Fingers and loose cables must be kept out of the mesh between a small gear and a large toothed ring on a warehouse robot. The datum is the small gear's axis on the flat aluminium face below it. The gear is 66 mm across its tips and, with its screw, reaches 25.4 mm above that face.

The ring's axis is 255 mm away. Its teeth reach a radius of 228 mm, and a plate of 270 mm radius turns with it, its underside 28 mm above the face. On the far side, a fixed cover passes 43 mm from the small gear's axis. M4 threads can be placed in the face. Nothing loads the part beyond a touch, and 400 are wanted each year.

The gear needs a cap on every side except where it meets the ring. I start from a round hood, 75 mm across and 30 high, with a 2 mm wall. Inside, it clears the gear's tips by about 2 mm and the screw by 2.6. Outside, it leaves 5.5 mm to the fixed cover.

The hood is then cut back to the ring's sweep: 3 mm outside the tooth tips, and 2 mm below and beyond the rotating plate. What remains closes the outer side of the mesh.

Two flat ears, 14 mm wide, take M4 screws 94 mm apart, clear of the hood and square to the line between the gears. ABS is tough enough for a touch guard. The hood has one degree of draft and a rounded top edge, and it pulls straight from a simple two-plate mould gated on an ear.

CAD program (build123d, mm):

```python
"""Pinion guard."""

import math
from build123d import *

DRAFT = 1
MOULD_WALL = 2
HEIGHT = 300
PLATFORM_T = 10
ADAPTER_D = 540
ADAPTER_T = 12
MODULE = 3
RING_TEETH = 150
PINION_TEETH = 20
LIFT_TOP = 250
GUARD_D, GUARD_H, GUARD_PITCH, GUARD_EAR = 75, 30, 94, 14
ADAPTER_Z = HEIGHT - PLATFORM_T - ADAPTER_T
PINION_X = -MODULE * (RING_TEETH + PINION_TEETH) / 2
SIDES = (-1, 1)
X, Y, Z = Vector(1, 0, 0), Vector(0, 1, 0), Vector(0, 0, 1)
BASE = (Align.CENTER, Align.CENTER, Align.MIN)
CUT = Mode.SUBTRACT


def tan(degrees):
    return math.tan(math.radians(degrees))


def level(z):
    return Plane.XY.offset(z)


def rounded(plane, w, h, r, at=(0, 0)):
    with BuildSketch(plane) as s:
        with Locations(at):
            if 2 * r < min(w, h) - 0.001:
                RectangleRounded(w, h, r)
            elif w == h:
                Circle(w / 2)
            else:
                SlotOverall(max(w, h), min(w, h), rotation=90 * (h > w))
    return s.sketch


def outline(plane, points, r=0, inset=0):
    with BuildSketch(plane) as s:
        area = sum(a[0] * b[1] - a[1] * b[0] for a, b in zip(points, points[1:] + points[:1]))
        Polygon(*(points if area > 0 else points[::-1]), align=None)
        if inset:
            offset(amount=-inset, kind=Kind.INTERSECTION)
        if r:
            fillet(s.vertices(), r - inset)
    return s.sketch


def grid(dx, dy, about=(0, 0)):
    return sorted({(about[0] + i * dx / 2, about[1] + k * dy / 2) for i in SIDES for k in SIDES})


def boss(at, d, z0, z1, draft=2 * DRAFT, mode=Mode.ADD):
    with Locations(Plane((*at, z0), z_dir=Z * (z1 - z0))):
        Cone(d / 2, d / 2 - abs(z1 - z0) * tan(draft), abs(z1 - z0), align=BASE, mode=mode)


def tapered(w, h, r, z0, z1, mode=Mode.ADD):
    """A moulded prism that is w by h at z0 and narrows toward z1."""
    less = abs(z1 - z0) * tan(DRAFT)
    loft([rounded(level(z0), w, h, r), rounded(level(z1), w - 2 * less, h - 2 * less, r - less)], ruled=True, mode=mode)


def guard_hood(w):
    with BuildPart() as p:
        boss((0, 0), GUARD_D - 2 * w, 0, GUARD_H - w, DRAFT)
        fillet(p.edges().group_by(Axis.Z)[-1], 3 - w)
    return p.part


def ring_room():
    """What the ring's teeth and the adapter ring sweep, with clearance, in the frame of the guard."""
    tips, rim, under = MODULE * (RING_TEETH + 4) / 2, ADAPTER_D / 2 + 2, ADAPTER_Z - LIFT_TOP - 2
    with BuildPart() as p:
        revolve(outline(Plane((-PINION_X, 0, 0), X, -Y), [(0, 0), (tips, 0), (tips + 1, under), (rim, under), (rim + 0.5, GUARD_H + 1), (0, GUARD_H + 1)]), Axis((-PINION_X, 0, 0), Z))
    return p.part


with BuildPart() as p:
    tapered(GUARD_EAR, GUARD_PITCH + GUARD_EAR, 4, 0, MOULD_WALL)
    add(guard_hood(0))
    add([guard_hood(MOULD_WALL), ring_room()], mode=CUT)
    for at in grid(0, GUARD_PITCH):
        boss(at, 4.5, 0, MOULD_WALL, -DRAFT, CUT)

result = p.part
```
